Each fan in a cooling door draws up to 1,376 m³/h out of a shallow chamber, and this part leads the air smoothly into the impeller. It mounts on the rear face of a 1.5 mm steel wall, our datum. Around the fan's axis the wall has an octagonal opening 215 mm across, whose corners lie 116 mm from the axis, and four 3.1 mm holes at 114.5 mm, spaced at 90°. The impeller's mouth has a bore of 152 mm; its edge is 19.5 mm in front of the datum, and it widens further in. The impeller spins freely and must never touch, yet little air may leak back round its mouth. With five fans in a door, 4,000 are needed a year.

Air turns from the chamber into the fan, so the inlet wants a rounded bell rather than a sharp edge. I draw it from 1 mm DC01 sheet: at 4,000 a year a press tool pays, and soft steel takes the draw. The blank is drawn as a cup, its bottom is trimmed off, and the four rivet holes are pierced last so that drawing can't pull them out of shape.

The throat has a bore of 146 mm and is 148 outside, which leaves a 2 mm gap all round in the 152 mm mouth. It stands 21.5 mm in front of the wall's rear face, so it overlaps the impeller by 2 mm and the leak has to double back. On the air side the bell's radius is 19 mm. The flange is 246 mm across and covers the octagon's corners by 7 mm.

The part in CadQuery (millimetres):

```python
"""Inlet ring. Bell mouth. It stands through the fan wall's octagon, on a flange behind the wall.

z points forward from the flange's rear face, so the datum, the wall's rear face, lies at z = 1.
"""

import cadquery as cq

THIN = 1.0
RIVET_HOLE = 3.1
RING_RIVET_R = 114.5
RING_D = 246
RING_BORE = 146
RING_H = 22.5
RING_BELL = 18

lip = RING_BORE / 2
bell_r = lip + THIN + RING_BELL
bell_z = THIN + RING_BELL

ring = (
    cq.Workplane("XZ")
    .moveTo(RING_D / 2, 0)
    .lineTo(bell_r, 0)
    .tangentArcPoint((lip, bell_z), relative=False)
    .lineTo(lip, RING_H)
    .lineTo(lip + THIN, RING_H)
    .lineTo(lip + THIN, bell_z)
    .tangentArcPoint((bell_r, THIN), relative=False)
    .lineTo(RING_D / 2, THIN)
    .close()
    .revolve(360, (0, 0, 0), (0, 1, 0))
)

rivet_holes = (
    cq.Workplane("XY")
    .polarArray(RING_RIVET_R, 0, 360, 4)
    .circle(RIVET_HOLE / 2)
    .extrude(2 * THIN, both=True)
)

result = ring.cut(rivet_holes)
```
